Each long side of a toy car's solar panel gets a hinged flap that throws extra light onto the cells; that makes 200,000 a year.

Datum: the hinge axis, at the middle of its length, with the flap lying flat and reaching outward. The panel holder has two hinge points, 17 mm to either side. Each is a spring hook 4.4 mm long between two saddles, 8.2 mm long overall, which snaps over a 2.2 mm round bar and grips it. The hook reaches 2.0 mm outward of the axis. Fixed stops face the flap 5.9 mm inward of each hinge point, toward the middle.

The flap carries a self-adhesive mirror, 46.5 × 15.6 mm, facing up. It must swing from 10° below flat to 108° raised and stay at any angle by the hooks' friction, about 1.2 mN m. A child clips it on.

The hooks' friction sets a weight limit. A plate 51 × 20.4 × 1.3 mm in ABS weighs under 2 g with its mirror, and at 13 mm from the hinge that is about 0.25 mN m, well inside 1.2.

The plate starts 2.6 mm out, which clears the hook by 0.6 mm, and its face lies 1.7 mm below the axis. At each hinge point two peaked lugs rise from the inner edge and carry a 2.2 mm bar between them. The lugs stand 4.3 to 5.7 mm from the hinge point, just outside the saddles, and the inner ones stop 0.2 mm short of the holder's stops, so the flap cannot slide endwise.

The lugs run out 5.6 mm from the axis. That leaves a flat field for the 15.6 mm mirror, with 1.7 mm of margin at the outer edge.

The flap is moulded in one straight pull, parted at its back and, beside the inner edge, at the middle of the hinge bars.

CAD program (CadQuery, mm):

```python
"""Mirror flap. The hinge lies on the Y axis; the mirror faces +Z."""

import cadquery as cq

WALL = 1.4
DRAFT = 1.0
RUNNING_PLAY = 0.2
HINGE_D = 2.2
HINGE_Y = 17
BRACKET_L = 8.2
FLAP_L, FLAP_IN, FLAP_OUT, FLAP_FACE, FLAP_T, FLAP_R = 51, 2.6, 23, -1.7, 1.3, 1.2
FLAP_LUG_END = 5.6
LUG_FACE = BRACKET_L / 2 + RUNNING_PLAY + WALL
SIDES = (-1, 1)

r, back = HINGE_D / 2, FLAP_FACE - FLAP_T
outline = cq.Sketch().rect(FLAP_OUT - FLAP_IN, FLAP_L).vertices().fillet(FLAP_R)
flap = (
    cq.Workplane("XY", origin=((FLAP_IN + FLAP_OUT) / 2, 0, back))
    .placeSketch(outline)
    .extrude(FLAP_T, taper=DRAFT)
)
for y in (-HINGE_Y, HINGE_Y):
    for side in SIDES:
        lug = (
            cq.Workplane("XZ", origin=(0, y + side * (LUG_FACE - WALL / 2), 0))
            .polyline([
                (0, -r * 0.95),
                (FLAP_IN + 0.1, FLAP_FACE),
                (FLAP_LUG_END, FLAP_FACE),
                (FLAP_IN, r * 0.5),
                (0, r * 0.95),
            ])
            .close()
            .extrude(WALL / 2, both=True)
        )
        flap = flap.union(lug)
    rod = cq.Workplane("XZ", origin=(0, y + LUG_FACE, 0)).circle(r).extrude(2 * LUG_FACE)
    flap = flap.union(rod)

result = flap
```
